Two of these stand in the body of a delivery robot, left and right, between a compartment and the path of a curved door.
- The left one stands on the floor plate and ends under the roof, 579 higher. The right one stands 47 higher and ends under the head plate, also 579 above its foot. M5 screws come through the plates at both ends, on its axis.
- Its axis is 147 from the door's axis, straight to the side. The compartment's wall reaches out to 134, and the door's inner face comes in to 165.
- The middle shelf's underside is 284 above the left one's foot and 237 above the right one's. It rests on a bought spring pin, 4 by 24, that stands 9 out of the rear face.
- Shelf brackets are held to the rear face by M5 screws, at 60 and 303 on the left, 256 and 551 on the right.
- Load: 460 N along it. 4,000 a year.

Both places ask for the same length, so one part can serve both if its holes suit either foot. I take 20 by 20 T-slot profile, sawn to 579 mm. The bracket screws lie at four different heights, and nuts in the slot reach all of them without a single thread in the side.

The space settles the section. A 20 mm profile keeps 3 mm from the compartment, and its outer corners lie 157 mm from the door's axis, 8 mm inside the door. A 30 mm profile with the same inner face would put its corners at 168 and foul the door at 165.

Each end is tapped M5, 15 deep, in the profile's own core hole. Two 4 mm holes run across for the shelf's pin, at 282 and 235 mm. Each upright uses one of them and the other stays empty, which costs less than stocking two parts.

The model, in CadQuery:

```python
"""Side upright."""

import cadquery as cq

SHEET_T = 3
FLOOR_Z = 222
LOWER_Z = 266
MIDDLE_Z = 509
ROOF_Z = 804
SHELF_T = 6
FLOOR_TOP = FLOOR_Z + SHEET_T
LOWER_TOP = LOWER_Z + SHELF_T
PROFILE = 20
SHELF_PIN = (4, 24)
SHELF_PIN_Z = MIDDLE_Z - SHELF_PIN[0] / 2


def both_sides(points):
    """A closed outline from its right half."""
    return [*points, *[(-x, y) for x, y in points[::-1]]]


SIDE_UPRIGHT_L = ROOF_Z - FLOOR_TOP
UPRIGHT_THREAD = 15


def upright_outline():
    """20 x 20 profile with four slots for 6 mm T-nuts."""
    side = [(9.5, 10), (3.1, 10), (3.1, 8.2), (5.5, 8.2), (5.5, 6.6), (2.9, 4)]
    side = both_sides(side)
    outline = []
    for _ in range(4):
        outline += side
        side = [(-y, x) for x, y in side]
    return outline


SIDE_PIN_HOLES = [SHELF_PIN_Z - foot for foot in (FLOOR_TOP, LOWER_TOP)]
length = SIDE_UPRIGHT_L
pin_holes = SIDE_PIN_HOLES

pins = (
    cq.Workplane("XZ")
    .pushPoints([(0, z) for z in pin_holes])
    .circle(SHELF_PIN[0] / 2)
    .extrude(PROFILE / 2, both=True)
)

result = (
    cq.Workplane("XY")
    .polyline(upright_outline())
    .close()
    .extrude(length)
    .faces(">Z")
    .workplane(origin=(0, 0, length))
    .hole(2 * 2.1)
    .faces("<Z")
    .workplane(origin=(0, 0, 0))
    .hole(5, UPRIGHT_THREAD)  # M5
    .faces(">Z")
    .workplane(origin=(0, 0, length))
    .hole(5, UPRIGHT_THREAD)
    .cut(pins)
)
```
